Behind the beam of a small robot, a flat tray carries air tubes and a wire harness to a moving carriage. This piece holds them down at one place, so that the carriage's motion does not tug at the valves beyond it.

Across the tray, from the front one of its two M3 threads:
- air tubes of 6 mm at 7 and 19 mm;
- harness of 7 mm at 39 mm;
- air tube of 8 mm at 48.5 mm;
- second M3 thread at 57 mm.

It must grip all four without choking a tube or cutting a sheath. Moving parts pass overhead, so nothing may stand more than 30 mm above the tray's floor. 400 are needed a year.

Four lines of three sizes have to be pressed down by one piece, so each gets its own slot. A slot is 0.2 mm wider than its line and 0.2 mm shallower. When the bar is screwed flat to the tray, every line is squeezed by the same 0.2 mm, enough to hold it and too little to close a tube.

The bar is 66 mm long, 12 mm wide and 12 mm high. Above the deepest slot 4.2 mm remains, and the thinnest wall between slots is 1.8 mm. The total height is well under the 30 mm allowed.

Acetal is smooth against tube and sheath and mills cleanly. A mould would not pay for itself at 400 a year, so the grip is cut from plate: outline, four slots and two 3.4 mm holes.

The part in CadQuery (millimetres):

```python
"""Cord grip, lying on the tray's floor at z = 0. The front M3 thread is at y = 104."""

import cadquery as cq

CLEAR = {3: 3.4, 4: 4.5, 5: 5.5, 6: 6.6, 8: 9, 10: 11}  # ISO 273 medium
CORD_SLOTS = [(111, 6), (123, 6), (143, 7), (152.5, 8)]  # y and size of the two 6 mm air tubes, the harness and the 8 mm air tube
CORD_GRIP_T = 12
CORD_GRIP_YS = (104, 161)

grip = (
    cq.Workplane("XY", origin=(0, CORD_GRIP_YS[0] - 4.5, 0))
    .box(12, CORD_GRIP_YS[1] - CORD_GRIP_YS[0] + 9, CORD_GRIP_T, centered=(True, False, False))
    .edges("|Z")
    .fillet(3)
)

for y, d in CORD_SLOTS:
    slot = cq.Workplane("XY", origin=(0, y, 0)).box(14, d + 0.2, d - 0.2, centered=(True, True, False))
    grip = grip.cut(slot)

holes = (
    cq.Workplane("XY")
    .pushPoints([(0, y) for y in CORD_GRIP_YS])
    .circle(CLEAR[3] / 2)
    .extrude(CORD_GRIP_T)
)
grip = grip.cut(holes)

result = grip
```
